Design the housing of an optical rotation stage, 300 a year, bolted from above to a table with M6 holes on a 25 mm grid. From the turning axis at the base, a 72 mm bearing ring sits at z = 3 to 12, held from below by a Ø86.4 retainer with six M2.5 screws on Ø79. A Ø73.4 gear turns at z = 19.5 to 23.5, under a Ø91 platform at z = 28.5. A sprung worm carrier stands on z = 15 along x = -40, behind a 12.7 mm motor coupling, with an M4 screw at (-27.4, -41), a lip over the outer wall at z = 27.2, and M5 and M3 set screws at y = 22.5 and 27.5, z = 21.5. A switch holder enters the front at x = -10.25, z = 21, is held by two M2 screws at x = -18.9, z = 16 and 21.5, and may be pushed with 50 N; its leaf spring is screwed down at (19.25, -37.6). Two sides need M6 and M4 pairs 50 apart, and the front four M3 for a motor housing, at x = 4.5, 14.5 and 24.5 on z = 23, and at x = 24.5 on z = 7.5. The payload is 100 N.

The bearing seat sets how square the platform turns, so I cut it from below in the same set-up as the base. The body is milled from 6061-T6 plate and black anodised.

Table screws on a 75 mm square lie 53 mm from the axis, clear of the platform's 45.5 mm radius. Three corners are cut down to 15 mm feet for them. The fourth corner stays open for the motor coupling, and its outer wall is undercut to 2 mm beside the shaft.

The bearing seat is 0.2 shallower than the ring, so the retainer also clamps a ring that is 0.15 narrow. Above the seat, a 2 mm shoulder touches only the outer ring. The gear's cavity is Ø75, which leaves 0.8 around it.

The carrier's pocket has a 5 mm outer wall that takes the two set screws, thinned to 2.9 beside the worm so the carrier can go in. A 1.2 mm step in the switch window's floor takes the push on the holder.

The model, in CadQuery:

```python
"""Body."""

import math
import cadquery as cq

EDGE = 0.3  # edge breaks and lead-ins
PITCH = {2: 0.4, 2.5: 0.45, 3: 0.5, 4: 0.7, 5: 0.8, 6: 1}
DRILL_POINT = 140
HALF = 46
LEFT = -51
HEIGHT = 28
CORNER_R = 2
FOOT = 15
GRID = 75  # three holes for M6 screws, on the 25 mm grid of an optical table
MOUNT_D, MOUNT_SINK_D, MOUNT_SINK = 6.6, 11.5, 6
RECESS_R = 6.5
RECESS = GRID / 2 - RECESS_R
MOUNTS = [(GRID / 2, -GRID / 2), (GRID / 2, GRID / 2), (-GRID / 2, GRID / 2)]
SIDE_SPAN = 50  # M6 and M4 pairs in two faces, for mounting upright
SIDE_ROWS = {6: 20, 4: 10}
SIDE_THREAD = 7
HOUSING_HOLES = [(4.5, 23), (14.5, 23), (24.5, 23), (24.5, 7.5)]  # M3, for the motor housing
HOUSING_THREAD = 4.5
TOP_HOLE, TOP_HOLE_D = (41.5, -26), 3
TOP_HOLE_DEPTH = 3
WALL_X, WALL_TOP = -46, 27  # the outer wall of the drive pocket
COUPLING_X, COUPLING_TOP, COUPLING_R = -49, 26, 5  # the wall is undercut beside the input shaft; a coupling of up to 12.7 goes on
POCKET_R = 2.2
CAVITY_D, CAVITY_FLOOR = 75, 14
WINDOW_X, WINDOW_Z, WINDOW_W, WINDOW_H, WINDOW_R = -10.25, 21, 13.5, 10.4, 1.6
LEDGE_H = 1.2  # a step in the window's floor, behind the switch holder, takes a push on the holder
MAIN_OD = 72
MAIN_W = 9
MAIN_Z = 3
MAIN_TOP = MAIN_Z + MAIN_W
OUTER_SHOULDER_D = 68.5
RETAINER_D = 86.4
NIP = 0.2  # the outer ring stands this far out of its seat, so the retainer also clamps a ring that is 0.15 narrow
RETAINER_ROOM_D, RETAINER_ROOM = RETAINER_D + 0.1, MAIN_Z + NIP
RETAINER_PCD, RETAINER_SCREWS, RETAINER_THREAD = 79, 6, 6.5
WORM_Z = 21.5
SMALL_W = 4
REAR_SHOULDER = 12.5
REAR_SEAT = REAR_SHOULDER + SMALL_W
PIVOT = (-27.4, -41)
EAR_LEFT, EAR_RIGHT = -32.4, -22  # the carrier's ear, which the M4 screw holds; its right side seats on the pocket's wall
CARRIER_FRONT = -30.5
TAIL_RIGHT = -41.8
SWING_ROOM = 0.4
PIVOT_THREAD = 9.5
NECK_T = 0.8
CARRIER_RIGHT = EAR_LEFT + NECK_T
CARRIER_LEFT = -46.5
HEEL_END = 25.6
MESH_IN = 1.2  # the carrier is lowered this far out, and pushed into the wheel's throat
BELLY_ROOM = (CARRIER_FRONT - 1.5, REAR_SEAT + 2.5)
SPRING_Y = 22.5
SPRING_Z = WORM_Z
STOP_Y = 27.5
SWITCH_AT = (WINDOW_X, -43, 18.4)
HOLDER_FACE = -HALF - SWITCH_AT[1]
HOLDER_THREAD = 5
HOLDER_SCREWS = [(-8.65, 3.1), (-8.65, -2.4)]
HOLDER_R = 1.6
SHELF_END = 2.5
LEDGE_DEPTH = SHELF_END - HOLDER_FACE + 0.05
SHOE_T, SHOE_R = 0.25, 1
SHOE_Y = -34.4
SHOE_LOW = 24
SHOE_ROOT, SHOE_FOOT_W, SHOE_THREAD = 17, 4.5, 5.5
SHOE_FLOOR = SHOE_LOW - SHOE_R - SHOE_T
SHOE_SCREW = (SHOE_ROOT + SHOE_FOOT_W / 2, -37.6)
SHOE_ROOM = (-11.5, 23.2, -38.6)  # its pocket under the platform: both ends, and the outer side


def polar(radius, angle):
    return radius * math.cos(math.radians(angle)), radius * math.sin(math.radians(angle))


def point_length(d):
    return d / 2 / math.tan(math.radians(DRILL_POINT / 2))


def drill_depth(d, thread):
    """Depth of the tap drill's full diameter for a thread of that length."""
    return thread + 1.5 * PITCH[d] + 0.2


def outline(corners):
    """A polygon through (x, y) or (x, y, corner radius)."""
    points = [corner[:2] for corner in corners]
    sketch = cq.Sketch().polygon(points + points[:1])
    for x, y, radius in (corner for corner in corners if len(corner) == 3):
        sketch = sketch.reset().vertices(cq.selectors.NearestToPointSelector((x, y, 0))).fillet(radius)
    return sketch.reset()


def prism(sketch, z, height):
    return cq.Workplane("XY", origin=(0, 0, z)).placeSketch(sketch).extrude(height)


def stepped_hole(*steps, point=False, lead_in=EDGE):
    """A hole with a lead-in, from (diameter, depth) steps; the last one may end in the drill's point."""
    profile, above = [(0, 0), (steps[0][0] + 2 * lead_in, 0)], lead_in
    for d, depth in steps:
        profile += [(d, -above), (d, -depth)]
        above = depth
    profile.append((0, -above - point * point_length(steps[-1][0])))
    half_section = [(d / 2, z) for d, z in dict.fromkeys(profile)]
    return cq.Workplane("XZ").polyline(half_section).close().revolve(360, (0, 0, 0), (0, 1, 0)).val()


def tapped_hole(d, thread, lead_in=0.1):
    return stepped_hole((d, thread), (d - PITCH[d], drill_depth(d, thread)), point=True, lead_in=lead_in)


def facing(at, normal):
    return cq.Location(cq.Plane(origin=at, normal=normal))


def body_plan():
    return outline([(LEFT, -HALF, CORNER_R), (HALF, -HALF, CORNER_R), (HALF, HALF, CORNER_R), (LEFT, HALF, CORNER_R)])


def deck_plan():
    """The body above its three feet."""
    return outline([(LEFT, -HALF, CORNER_R), (RECESS, -HALF), (RECESS, -RECESS, RECESS_R), (HALF, -RECESS), (HALF, RECESS), (RECESS, RECESS, RECESS_R),
                    (RECESS, HALF), (-RECESS, HALF), (-RECESS, RECESS, RECESS_R), (LEFT, RECESS, CORNER_R)])


def carrier_room():
    """The pocket for the worm carrier, open at both ends."""
    heel, tail, end = CARRIER_RIGHT + SWING_ROOM, TAIL_RIGHT + SWING_ROOM, HEEL_END + SWING_ROOM
    return outline([(WALL_X, -HALF - 1), (EAR_RIGHT, -HALF - 1), (EAR_RIGHT, 0), (heel, 0), (heel, end, POCKET_R), (tail, end, POCKET_R), (tail, RECESS + 1), (WALL_X, RECESS + 1)])


def belly_room():
    left = CARRIER_LEFT - MESH_IN - SWING_ROOM
    return outline([(x, y, POCKET_R) for x, y in [(left, BELLY_ROOM[0]), (EAR_RIGHT, BELLY_ROOM[0]), (EAR_RIGHT, BELLY_ROOM[1]), (left, BELLY_ROOM[1])]])


def coupling_room():
    return outline([(COUPLING_X, -HALF - 1), (EAR_LEFT, -HALF - 1), (EAR_LEFT, CARRIER_FRONT), (COUPLING_X, CARRIER_FRONT, COUPLING_R)])


def shoe_room():
    """The pocket for the switch's leaf spring, the shoe: its foot nests in the round part, and its root lies against the inner side."""
    left, right, outer = SHOE_ROOM
    room = prism(outline([(x, y, HOLDER_R) for x, y in [(left, outer), (right, outer), (right, SHOE_Y), (left, SHOE_Y)]]), SHOE_FLOOR, HEIGHT)
    nest = cq.Workplane("XY", origin=(*SHOE_SCREW, SHOE_FLOOR)).circle(SHOE_FOOT_W / 2 + 0.1).extrude(HEIGHT)
    return room.union(nest)


def drill(body, hole, *places):
    for place in places:
        body = body.cut(cq.Workplane(obj=hole.moved(place)))
    return body


body = prism(body_plan(), 0, FOOT).faces("<Z").edges().chamfer(EDGE)
body = body.union(prism(deck_plan(), FOOT, HEIGHT - FOOT)).faces(">Z").edges().chamfer(EDGE)
body = drill(body, stepped_hole((CAVITY_D, HEIGHT - CAVITY_FLOOR)), cq.Location((0, 0, HEIGHT)))
body = (
    body.cut(prism(carrier_room(), FOOT, HEIGHT))
    .cut(prism(belly_room(), CAVITY_FLOOR, HEIGHT))
    .cut(prism(coupling_room(), FOOT, COUPLING_TOP - FOOT))
    .cut(shoe_room())
    # the outer wall passes under the carrier's lip
    .cut(cq.Workplane("XY", origin=(WALL_X - 10, 0, WALL_TOP)).box(10, 2 * HALF, 2, centered=(False, True, False)))
)
body = drill(body, stepped_hole((RETAINER_ROOM_D, RETAINER_ROOM), (OUTER_SHOULDER_D, CAVITY_FLOOR)), facing((0, 0, 0), (0, 0, -1)))
body = drill(body, stepped_hole((MAIN_OD, MAIN_TOP - RETAINER_ROOM)), facing((0, 0, RETAINER_ROOM), (0, 0, -1)))
body = drill(body, tapped_hole(2.5, RETAINER_THREAD),
             *[facing((*polar(RETAINER_PCD / 2, 360 / RETAINER_SCREWS * k), RETAINER_ROOM), (0, 0, -1)) for k in range(RETAINER_SCREWS)])
body = drill(body, stepped_hole((MOUNT_SINK_D, MOUNT_SINK), (MOUNT_D, FOOT)), *[cq.Location((x, y, FOOT)) for x, y in MOUNTS])
body = drill(body, stepped_hole((TOP_HOLE_D, TOP_HOLE_DEPTH), point=True), cq.Location((*TOP_HOLE, HEIGHT)))
body = drill(body, tapped_hole(4, PIVOT_THREAD), cq.Location((*PIVOT, FOOT)))
body = drill(body, tapped_hole(2, SHOE_THREAD), cq.Location((*SHOE_SCREW, SHOE_FLOOR)))
for d, z in SIDE_ROWS.items():
    for along in (-SIDE_SPAN / 2, SIDE_SPAN / 2):
        body = drill(body, tapped_hole(d, SIDE_THREAD), facing((HALF, along, z), (1, 0, 0)), facing((along, HALF, z), (0, 1, 0)))
body = drill(body, tapped_hole(3, HOUSING_THREAD), *[facing((x, -HALF, z), (0, -1, 0)) for x, z in HOUSING_HOLES])
body = drill(body, tapped_hole(2, HOLDER_THREAD),
             *[facing((SWITCH_AT[0] + x, -HALF, SWITCH_AT[2] + z), (0, -1, 0)) for x, z in HOLDER_SCREWS])
for step, depth in ((0, LEDGE_DEPTH), (LEDGE_H, 15)):
    window = (
        cq.Workplane("XZ", origin=(WINDOW_X, -HALF, WINDOW_Z + step / 2))
        .rect(WINDOW_W, WINDOW_H - step)
        .extrude(-depth)
        .edges("|Y")
        .fillet(WINDOW_R)
    )
    body = body.cut(window)
for d, y in ((5, SPRING_Y), (3, STOP_Y)):  # preload screw and stop screw
    body = drill(body, stepped_hole((d, WALL_X - LEFT + 0.5), lead_in=0.1), facing((LEFT, y, SPRING_Z), (-1, 0, 0)))

result = body
```
